A satellite receiver with a compass has to stand high above a drone's radio and power wiring, and this part holds it there. Measure from the top of the plate below, on the radio's centre. The plate takes M3 screws from below at x = ±31.5. Between them sits the radio, 52 mm wide, 34 mm long and 16 mm high with its plugs. The receiver is a disc 36 mm across, 11 mm high and 22 g, its top edge rounded to 4 mm, lying on a thin 44 mm metal disc. It has M2 threads in its base at y = ±12, and a plug of 7.5 x 4.2 mm in the middle whose lead goes down. The canopy's inside is 57 mm above the plate at the centre, and falls to about 48.5 mm at x = ±18. Hard handling at 2 g makes about half a newton. Nothing magnetic may be near the compass. Production is 100 a year.

The compass asks for a material without iron, and the load is trivial, so PA12, powder printed lying down, will do. The part is a bridge: two legs stand astride the radio, 1.5 mm clear on each side, and lean inward above 18 mm, where the radio has ended, to carry a round table.

The table's top is at 36.5 mm. With the metal disc and the receiver on it the stack ends at 48 mm, 9 mm under the canopy at the centre. The canopy falls toward both sides, and comes nearest at the receiver's rounded edge, where about 2 mm is left; so the table can't go higher.  The table is 39 mm across and 2.5 mm thick. It has two holes for M2 screws from below and a 10 mm hole for the plug.

Each leg is 8 mm deep fore and aft. Its foot is 8 mm square and takes a brass M3 insert in a hole 5.5 mm deep.

CAD program (CadQuery, mm):

```python
"""Receiver mast."""

import cadquery as cq

SIDES = (-1, 1)
BOSS_Z = 100
PLATE_T = 1.52
PLATE_TOP = BOSS_Z + PLATE_T
MAST_X = 31.5
MAST_TOP = 138
GNSS_D = 36
GNSS_SCREW_Y = 12
INSERT_D = 4
INSERT_HOLE = 5.5
M2_CLEAR = 2.4
CENTRE = [(0, 0)]

GNSS_HOLES = [(0, s * GNSS_SCREW_Y) for s in SIDES]
MAST_H = MAST_TOP - PLATE_TOP


def make_receiver_mast():
    mast = cq.Workplane("XY", origin=(0, 0, MAST_H - 2.5)).circle((GNSS_D + 3) / 2).extrude(2.5)
    for s in SIDES:
        leg = [(MAST_X - 4, 0), (MAST_X + 4, 0), (MAST_X + 4, 9), (MAST_X + 0.5, 18), (19, MAST_H - 1), (15, MAST_H - 1), (MAST_X - 4, 18)]
        mast = mast.union(
            cq.Workplane("XZ").polyline([(s * x, z) for x, z in leg]).close().extrude(4, both=True)
        )
    return (
        mast.copyWorkplane(cq.Workplane("XY"))
        .pushPoints([(s * MAST_X, 0) for s in SIDES])
        .circle(INSERT_D / 2)
        .cutBlind(INSERT_HOLE)
        .pushPoints(GNSS_HOLES)
        .circle(M2_CLEAR / 2)
        .cutBlind(MAST_H)
        .pushPoints(CENTRE)
        .circle(10 / 2)
        .cutBlind(MAST_H)
    )


result = make_receiver_mast()
```
